On a welding robot's forearm, an 18 mm torch hose must slide lengthwise and turn freely through a steel pipe clip, 30 mm in bore and 20 mm wide, without rubbing on its edges. We need a lining for the clip, made of two equal pieces that go round the hose after it is laid in, since its ends are already fitted; that makes 2,000 pieces a year. The hose leaves at changing angles and mustn't be bent tighter than 54 mm in radius. The clip's bolt draws the lining shut, and the hose's drag mustn't carry it out in the direction in which the pieces are pushed in; there is spatter and dust about.

PA6 slides well against a hose jacket without grease, which would hold dust. At 2,000 a year, one cavity makes both halves, as they are identical. A half shell opens straight out of the mould, with slight draft on its end faces.

The bore is 22 mm at its narrowest, so an 18 mm hose has 4 mm of play and is never gripped. The halves meet on a plane through the axis: the clip presses them on each other and not on the hose.

Toward both ends the bore opens to 27 mm along one arc. Over 18 mm of half length it rises 2.5 mm, which makes its radius (18² + 2.5²) / 5 = 66 mm. A hose leaning on the mouth therefore stays above its 54 mm limit, up to about 16° off the axis, where the arc ends.

The shell is 36 mm long and reaches past the clip on both sides, so the hose can't touch steel. A rib 1.5 mm high, just beside the clip, stops against its edge as the halves are pushed in.

The part in FreeCAD (millimetres):

```python
"""Hose guide. One of two half shells that the clip draws shut on each other round the hose. Their bore widens to a bell mouth at each end, and doesn't grip."""

import math

import FreeCAD as App
import Part
from FreeCAD import Vector

GUIDE = 15
GUIDE_WIDTH = 20
GUIDE_LENGTH, GUIDE_RIB, GUIDE_RIB_WIDTH, GUIDE_RIB_ROOT = 36, 16.5, 3, 0.8
GUIDE_RIB_Z = -(GUIDE_WIDTH + GUIDE_RIB_WIDTH) / 2 - GUIDE_RIB_ROOT
GUIDE_BORE, GUIDE_MOUTH = 11, 13.5  # the hose slides and turns in it

end, clip, rib, draft = GUIDE_LENGTH / 2, GUIDE_RIB_Z + GUIDE_RIB_WIDTH / 2, GUIDE_RIB_Z - GUIDE_RIB_WIDTH / 2, 0.1

# root fillets, tangent to the back and to the drafted flanks of the rib
turn = math.atan2(GUIDE_RIB - GUIDE, draft)
reach = GUIDE_RIB_ROOT * math.tan(turn / 2)


def root(corner, side):
    """Start, middle and end of a root fillet, from the back to the flank; side is -1 below the rib and 1 above it."""
    return (
        Vector(GUIDE, 0, corner + side * reach),
        Vector(GUIDE + GUIDE_RIB_ROOT * (1 - math.cos(turn / 2)), 0,
               corner + side * (reach - GUIDE_RIB_ROOT * math.sin(turn / 2))),
        Vector(GUIDE + reach * math.sin(turn), 0, corner - side * reach * math.cos(turn)),
    )


low, high = root(rib, -1), root(clip, 1)
mouth_low, mouth_high = Vector(GUIDE_MOUTH, 0, -end), Vector(GUIDE_MOUTH, 0, end)

edges = Part.makePolygon([mouth_low, Vector(GUIDE, 0, draft - end), low[0]]).Edges
edges.append(Part.Arc(*low).toShape())
edges += Part.makePolygon([low[2], Vector(GUIDE_RIB, 0, rib + draft), Vector(GUIDE_RIB, 0, clip - draft), high[2]]).Edges
edges.append(Part.Arc(high[2], high[1], high[0]).toShape())
edges += Part.makePolygon([high[0], Vector(GUIDE, 0, end - draft), mouth_high]).Edges
edges.append(Part.Arc(mouth_high, Vector(GUIDE_BORE, 0, 0), mouth_low).toShape())
outline = Part.Face(Part.Wire(edges))

guide = outline.revolve(Vector(0, 0, 0), Vector(0, 0, 1), 180)

result = guide
Part.show(result)
```
